We need the cross member behind the wearer's waist that joins an exoskeleton's load rack to both legs. Datum: centre of its underside; x rearward, y across, z up.

- Below: two hip brackets, 32 mm deep in x, with M8 threads at y ±115 and ±140. Each must shift 6 mm either way.
- Ends, y ±162: 3 mm rack plates with 8 mm holes at x ±16, z 14.
- Above: two upright 25 mm tubes at x −6, y ±55, ending at z 5.
- Rear face, x 24: a control case on two M5 screws at y ±55, z 14.
- On top: a 50 W resistor, M3 at (−10.7, −8.9) and (10.7, 30.9), which must shed its heat here, and a thermostat, M3 at (−13, −24).

Each end takes 245 N and 36 N m of pitch. On one leg, one bracket takes 600 N and 120 N m of roll. Outdoor use; 100 a year.

The beam has many faces to bolt to and must conduct heat, so I mill it from 6061, 48 × 324 × 26 mm, from above and below, and drill its ends and rear face.

A groove 32.1 mm wide and 2 deep along the underside keeps the brackets square while they slide. Their screws pass slots 8.5 mm wide. Pockets from above leave a 7.4 mm floor there for thick washers.

The middle is hollowed from below to a 4 mm skin, which holds the M3 threads and spreads the resistor's heat. Between the pockets two blocks remain for the tubes' 25.4 mm sockets.

At each end, 36 N m over 32 mm makes a couple of 1.1 kN. I don't want M6 threads to take that in shear, so each screw sits in an 8 mm dowel sleeve, sunk 5.2 mm into the beam. One sleeve also carries half of the 245 N in the same direction, so the bearing pressure is (1,125 + 122)/(8 × 5.2) = 30 MPa.

The model, in build123d:

```python
"""Waist beam."""

from math import acos, atan2, degrees, dist, radians, sin, tan
from build123d import *

PRESS = 0.02  # by which the holes of the dowel sleeves are under size
HIP_BLOCK = 32
BEAM_X, BEAM_Z, BEAM_SIZE = 84, -80, (48, 324, 26)
BRACKET_SCREWS_Y = (115, 140)
WIDTH_TRAVEL = 6
SLOT_FLOOR = 9.4
BEAM_BOLTS_Z, GUSSET_BOLTS_X, GUSSET_THREAD, CASE_BOLTS_Y, CASE_THREAD = 14, 16, 17, 55, 11
SLEEVE_D = 8
SLEEVE_SUNK = 5.2
RESISTOR_Y = 11
RESISTOR_HOLES = [(-10.7, -19.85), (10.7, 19.85)]
THERMOSTAT_AT = (-13, -24)
HOOP_D = 25
HOOP_R = 55
HOOP_X = 78
HOOP_FOOT = BEAM_Z + 5
PITCHES = {2: 0.4, 2.5: 0.45, 3: 0.5, 4: 0.7, 5: 0.8, 6: 1, 8: 1.25, 10: 1.5}  # ISO 261
TAP_DRILLS = {2: 1.6, 2.5: 2.05, 3: 2.5, 4: 3.3, 5: 4.2, 6: 5, 8: 6.8, 10: 8.5}
CUT = Mode.SUBTRACT
UP = (Align.CENTER, Align.CENTER, Align.MIN)
FLIP = Rot(180, 0, 0)


def outline(corners):
    """A polygon of (x, y) or (x, y, corner radius)."""
    points, ends = [Vector(c[:2]) for c in corners], []
    with BuildSketch() as sketch:
        with BuildLine():
            for k, (corner, p) in enumerate(zip(corners, points)):
                if len(corner) < 3:
                    ends.append((p, p))
                    continue
                a, b = (points[k - 1] - p).normalized(), (points[(k + 1) % len(points)] - p).normalized()
                half, r = acos(a.dot(b)) / 2, corner[2]
                ends.append((p + a * r / tan(half), p + b * r / tan(half)))
                ThreePointArc(ends[-1][0], p + (a + b).normalized() * (r / sin(half) - r), ends[-1][1])
            for k in range(len(ends)):
                Line(ends[k - 1][1], ends[k][0])
        make_face()
    return sketch.sketch


def patch(x0, x1, y0, y1, r=0):
    return outline([(x, y, r) if r else (x, y) for x, y in ((x0, y0), (x1, y0), (x1, y1), (x0, y1))])


def panel(length, width, r=0, at=(0, 0)):
    return patch(at[0] - length / 2, at[0] + length / 2, at[1] - width / 2, at[1] + width / 2, r)


def discs(d, points=((0, 0),)):
    with BuildSketch() as sketch:
        with Locations(*points):
            Circle(d / 2)
    return sketch.sketch


def slot(a, b, width):
    with BuildSketch() as sketch:
        with Locations(((a[0] + b[0]) / 2, (a[1] + b[1]) / 2)):
            SlotCenterToCenter(dist(a, b), width, rotation=degrees(atan2(b[1] - a[1], b[0] - a[0])))
    return sketch.sketch


def layer(sketch, z0, z1, mode=Mode.ADD, plane=Plane.XY):
    extrude(plane.offset(z0) * sketch, amount=z1 - z0, dir=plane.z_dir, mode=mode)


def holes(points, d, z0, z1, plane=Plane.XY):
    layer(discs(d, points), z0, z1, CUT, plane)


def sink(points, d, size, mouth, inward, plane=Plane.XY, angle=90):
    """A countersink on holes of diameter d."""
    with Locations(*[plane.location * Pos(x, y, mouth) * (Rot() if inward > 0 else FLIP) for x, y in points]):
        Cone(d / 2 + size, d / 2, round(size / tan(radians(angle / 2)), 6), align=UP, mode=CUT)


def seats(points, d, mouth, floor, plane=Plane.XY):
    """Bores with a lead-in."""
    holes(points, d, mouth, floor, plane)
    sink(points, d, 0.4, mouth, floor - mouth, plane)


def tapped(points, d, mouth, end, plane=Plane.XY):
    """Blind threads, drilled three pitches deeper."""
    holes(points, d, mouth, end, plane)
    holes(points, TAP_DRILLS[d], end, end + 3 * PITCHES[d] * (1 if end > mouth else -1), plane)


def shifted(points, x, y=0.0, way=1):
    return [(x + way * p[0], y + way * p[1]) for p in points]


depth, length, height = BEAM_SIZE
with BuildPart() as beam:
    layer(panel(depth, length, 2), 0, height)
    layer(panel(HIP_BLOCK + 0.1, length), 0, 2, CUT)  # the hip brackets slide in this groove
    layer(panel(depth - 7, 78, 7), 0, height - 4, CUT)
    for side in (-1, 1):
        layer(panel(depth - 7, 25, 7, (0, side * 82.5)), 0, height - 3, CUT)
        layer(panel(22, 60, 7, (0, side * 127.5)) + panel(depth - 7, 42, 7, (0, side * 118.5)), SLOT_FLOOR, height, CUT)
        for y in BRACKET_SCREWS_Y:
            layer(slot((0, side * y - WIDTH_TRAVEL), (0, side * y + WIDTH_TRAVEL), 8.5), 0, height, CUT)
        holes([(15, side * HOOP_R + y) for y in (-9.5, 9.5)], 9, 0, height)
        seats([(HOOP_X - BEAM_X, side * HOOP_R)], HOOP_D + 0.4, height, HOOP_FOOT - BEAM_Z)
        tapped([(x, BEAM_BOLTS_Z) for x in (-GUSSET_BOLTS_X, GUSSET_BOLTS_X)], 6, side * length / 2, side * (length / 2 - GUSSET_THREAD), Plane.XZ)
        holes([(x, BEAM_BOLTS_Z) for x in (-GUSSET_BOLTS_X, GUSSET_BOLTS_X)], SLEEVE_D - PRESS, side * length / 2, side * (length / 2 - SLEEVE_SUNK), Plane.XZ)
        tapped([(side * CASE_BOLTS_Y, BEAM_BOLTS_Z)], 5, depth / 2, depth / 2 - CASE_THREAD, Plane.YZ)
    holes(shifted(RESISTOR_HOLES, 0, RESISTOR_Y) + [THERMOSTAT_AT], 3, height - 4, height)

result = beam.part
```
